A brush head hangs on the end wall of a cleaning robot, and this right-hand bracket holds one side of its pivot. Taking the wall's outer face, the robot's middle plane and the glass as datums: four M6 bolts sit 93 and 110 mm across, 66 and 98 mm up; two 10 mm pins run crosswise, the pivot 31 mm out and 72 mm up, and a stop pin 51.7 mm out and 68.4 mm up. The head's bush begins 131.5 mm across, the body's side wall sticks out 4 mm from 133 mm across, and an 8 mm doubler, 18 mm wide, will be welded on the inboard side under both pins. If the head strikes something, one bracket may take all the push that the tracks can give, 325 N in any direction, and the head's weight puts about 250 N on the stop pin; wet outdoors, 300 a year.

Bolts in one plane and pins square to it call for an angle. It is laser cut from 5 mm 5052, which bends and welds well, and has a single bend.

The cheek's outer face lies 131 mm across. That leaves 0.5 mm to the head's bush and 2 mm to the side wall's end.

The worst push is sideways at the pivot, 26 mm beyond the flange's face. On a section 60 mm high and 5 mm thick this gives 325 × 26 / 250 = 34 MPa. The doubler's weld, 17 mm away, softens the metal there, and soft 5052 yields at about 65 MPa, so the margin is 1.9. The 250 N on the stop pin lies in the cheek's own plane, where it is stiffest.

The cheek ends 9 mm past the stop pin, flush with the doubler, and its top slopes down towards the tip, where little height is needed. The tip's corners are rounded to 8 mm.

The pin holes are reamed only after the doubler is welded on, through both at once, so they stay in line. Holes cut at the finished 10 mm would leave the reamer nothing to cut, so the laser cuts them to 9 mm, as the model has them, and they are drilled to 9.8 mm before reaming. The doubler's designer is asked to have its two holes cut to 9 mm as well.

The model, in build123d:

```python
"""Head bracket right."""

import math
from functools import cache
from build123d import *

BODY_END = 312
PIVOT_Y = 343
PIVOT_Z = 72
HEAD_TILT = 10
BRACKET_T, BRACKET_BEND, BRACKET_X, BRACKET_FROM, BRACKET_LOW, BRACKET_HIGH = 5, 6.5, 131, 82, 52, 112
BRACKET_BOLTS = [(x, z) for x in (93, 110) for z in (66, 98)]
PIN_D = 10
REAM_ROOM = 1  # the pin holes are cut so much smaller, then drilled to 9.8 and reamed to 10 with the doubler welded on
STOP_Y = 21
BOSS_W = 18
CLEAR = {3: 3.4, 4: 4.5, 5: 5.5, 6: 6.6, 8: 9}


def polar(length, angle, start=(0, 0)):
    return (start[0] + length * math.cos(math.radians(angle)), start[1] + length * math.sin(math.radians(angle)))


def beside(points, distance, closed=False):
    """The polyline that runs at that distance to the left of the given one."""
    corners = [Vector(*p) for p in points]
    ways = [(b - a).normalized() for a, b in zip(corners, corners[1:] + corners[:closed])]
    lefts = [Vector(-w.Y, w.X) for w in ways]
    pairs = zip(lefts[-1:] + lefts, lefts) if closed else zip(lefts[:1] + lefts, lefts + lefts[-1:])
    return [tuple(c + (a + b) * (distance / (1 + a.dot(b))))[:2] for c, (a, b) in zip(corners, pairs)]


def outline(points, radius=0, plane=Plane.XY):
    """A polygon with rounded corners."""
    area = sum(a[0] * b[1] - a[1] * b[0] for a, b in zip(points, [*points[1:], points[0]]))
    with BuildSketch(plane) as sketch:
        Polygon(*(points if area > 0 else points[::-1]), align=None)
        if radius:
            fillet(sketch.vertices(), radius)
    return sketch.sketch


def folded(points, thickness, radius, plane):
    """The section of a folded sheet: one face follows the points, and the metal lies to their left."""
    other = beside(points, thickness)
    with BuildSketch(plane) as sketch:
        Polygon(*points, *other[::-1], align=None)
        for a, b, c, twin in zip(points, points[1:], points[2:], other[1:]):
            left = (b[0] - a[0]) * (c[1] - b[1]) > (b[1] - a[1]) * (c[0] - b[0])
            for corner, outside in ((b, left), (twin, not left)):
                fillet(sketch.vertices().sort_by_distance((*corner, 0))[0], radius + thickness * outside)
    return sketch.sketch


STOP_PIN = polar(STOP_Y, -HEAD_TILT, (PIVOT_Y, PIVOT_Z))


@cache
def make_head_bracket_right():
    """Stands as on the robot's rear wall: x from the middle plane, z up from the glass, and the wall's outer face at y = 312."""
    heel, toe = BODY_END + BRACKET_T + BRACKET_BEND, STOP_PIN[0] + BOSS_W / 2
    with BuildPart() as bracket:
        extrude(folded([(BRACKET_FROM, BODY_END), (BRACKET_X, BODY_END), (BRACKET_X, heel + 2)], BRACKET_T, BRACKET_BEND, Plane.XY.offset(BRACKET_LOW)), BRACKET_HIGH - BRACKET_LOW, dir=(0, 0, 1))
        fillet(bracket.edges().filter_by(Axis.Y).group_by(Axis.X)[0], 5)
        with BuildSketch(Plane.YZ.offset(BRACKET_X)) as cheek:
            add(outline([(heel, BRACKET_LOW), (toe, BRACKET_LOW), (toe, PIVOT_Z + 8), (heel + 9, BRACKET_HIGH), (heel, BRACKET_HIGH)]))
            fillet(cheek.vertices().group_by(Axis.X)[-1], 8)
            with Locations((PIVOT_Y, PIVOT_Z), STOP_PIN):
                Circle((PIN_D - REAM_ROOM) / 2, mode=Mode.SUBTRACT)
        extrude(amount=-BRACKET_T)
        with BuildSketch(Plane.XZ.offset(-BODY_END)):
            with Locations(*BRACKET_BOLTS):
                Circle(CLEAR[6] / 2)
        extrude(amount=-BRACKET_T, mode=Mode.SUBTRACT)
    return bracket.part


result = make_head_bracket_right()
```
